- Behind the motor of a robot's wrist joint, this part holds the shaft's rear bearing, the brake and the electronics' pillars.
- Datum: the housing's seat face, z rearward. Ahead of it is a bore of 56 mm; on it, four M3 threads on a 67 mm circle from 45°. The chamber behind is 76 mm in diameter.
- Bearing 25 × 37 × 7 at z = −4 to 3, free to slide, with a 250 N wave spring 1.5 mm high behind it.
- Brake at z = 6: 56 mm diameter, centring nose 31.9 × 1.5 mm, three M3 screws on a 49 mm circle from 90°; 0.6 N m. A channel for the motor's leads, 15 mm wide and 5.5 mm deep, runs down its side at 150°.
- Three M3 pillar studs, 5 mm long, on a 64 mm circle from 60°.
- Windings end at z = −3; their bore is 44.4 mm. Three 1.8 mm leads rise from them at 150°, 26 mm from the axis, with a wider plug already fitted.
- 1,500 a year.

The bearing, the brake and the housing's bore must share one axis, so this is a turned plate in 6061, with holes and slot milled afterwards.

The disc is 75 mm across and 6 mm thick, with a 2 mm pilot of 55.96 mm. A 43 mm hub reaches forward round the bearing. Its seat is 8.5 mm deep: 7 for the bearing, 1.5 for the spring. The 32 mm bore behind the seat centres the brake's nose.

Six millimetres takes the whole 5 mm pillar stud, and the brake's threads lie over the pilot, where 8 mm is available.

A closed hole for the leads would have to pass their plug. I cut a slot 9 mm wide, open at the rim, so they are laid in from the side. Under it, a pocket 20 mm wide leaves 5.5 mm above the windings for the leads to turn. The 3.5 mm left above the pocket takes a rubber edging, for which the underside is widened to 11 mm.

CAD program (OpenSCAD, mm):

```openscad
// Brake plate small. z points rearward; the housing's seat face, the brief's datum, lies at z = 67.

$fn = 192;
eps = 0.01;

FIT = 0.04;  // play of a pilot or a bonded seat, off the shaft
LEAD = 0.5;  // lead-in chamfer
TAP = 3;
CLEARANCE = 3.4;

REAR_BEARING_Z = 63;
PILOT_Z = 65;
SEAT_END = 67;
BRAKE_Z = 73;
BEARING_D = 37;
BEARING_W = 7;
SEAL_D = 32;
HUB_D = 43;
SPRING_H = 1.5;
MOTOR_ANGLE = 150;  // the way that the motor's leads take
CHANNEL_H = 5.5;

// their open slot in the brake plate, over a room above the end turns
LEAD_SLOT_W = 9;
LEAD_ROOM_W = 20;
LEAD_ROOM_Z = 69.5;
CORNER_R = 2.5;

brake_d = 56;
brake_pcd = 49;
pillar_pcd = 64;
slot_x = brake_d / 2 - CHANNEL_H + 1;

rear_bore = 76;
stator_d = 60;
plate_pcd = 67;
lip_d = stator_d - 4;
plate_d = rear_bore - 1;

function around(count, first = 0) = [for (k = [0 : count - 1]) first + 360 * k / count];

// Holes from the brake's face down to the given depth.
module drill(d, pcd, angles, depth) {
    for (angle = angles)
        rotate([0, 0, angle])
            translate([pcd / 2, 0, BRAKE_Z - depth - eps])
                cylinder(d = d, h = depth + 2 * eps);
}

module brake_plate_section() {
    pilot_r = (lip_d - FIT) / 2;
    floor_z = REAR_BEARING_Z + BEARING_W + SPRING_H;
    polygon([
        [SEAL_D / 2, floor_z],
        [BEARING_D / 2, floor_z],
        [BEARING_D / 2, REAR_BEARING_Z + LEAD],
        [BEARING_D / 2 + LEAD, REAR_BEARING_Z],
        [HUB_D / 2 - LEAD, REAR_BEARING_Z],
        [HUB_D / 2, REAR_BEARING_Z + LEAD],
        [HUB_D / 2, PILOT_Z],
        [pilot_r - LEAD, PILOT_Z],
        [pilot_r, PILOT_Z + LEAD],
        [pilot_r, SEAT_END],
        [plate_d / 2 - LEAD, SEAT_END],
        [plate_d / 2, SEAT_END + LEAD],
        [plate_d / 2, BRAKE_Z - LEAD],
        [plate_d / 2 - LEAD, BRAKE_Z],
        [SEAL_D / 2 + LEAD, BRAKE_Z],
        [SEAL_D / 2, BRAKE_Z - LEAD]
    ]);
}

// A pocket from the plate's underside, between two distances from the axis.
module lead_pocket(x0, x1, width, ceiling) {
    translate([0, 0, PILOT_Z - eps])
        linear_extrude(ceiling - PILOT_Z + eps)
            translate([x0 + CORNER_R, -width / 2 + CORNER_R])
                offset(r = CORNER_R)
                    square([x1 - x0 - 2 * CORNER_R, width - 2 * CORNER_R]);
}

// Toward the leads: the room over the end turns, the room for the grommet's lip, and the open slot.
module lead_pockets() {
    past_rim = plate_d / 2 + CORNER_R + 1;
    rotate([0, 0, MOTOR_ANGLE]) {
        lead_pocket(slot_x - 1, lip_d / 2 + 1.5, LEAD_ROOM_W, LEAD_ROOM_Z);
        lead_pocket(slot_x - 1, past_rim, LEAD_SLOT_W + 2, LEAD_ROOM_Z);
        lead_pocket(slot_x, past_rim, LEAD_SLOT_W, BRAKE_Z + LEAD);
    }
}

difference() {
    rotate_extrude() brake_plate_section();
    drill(CLEARANCE, plate_pcd, around(4, 45), BRAKE_Z - SEAT_END);
    drill(TAP, brake_pcd, around(3, 90), BRAKE_Z - PILOT_Z);
    drill(TAP, pillar_pcd, around(3, 60), BRAKE_Z - PILOT_Z);
    lead_pockets();
}
```
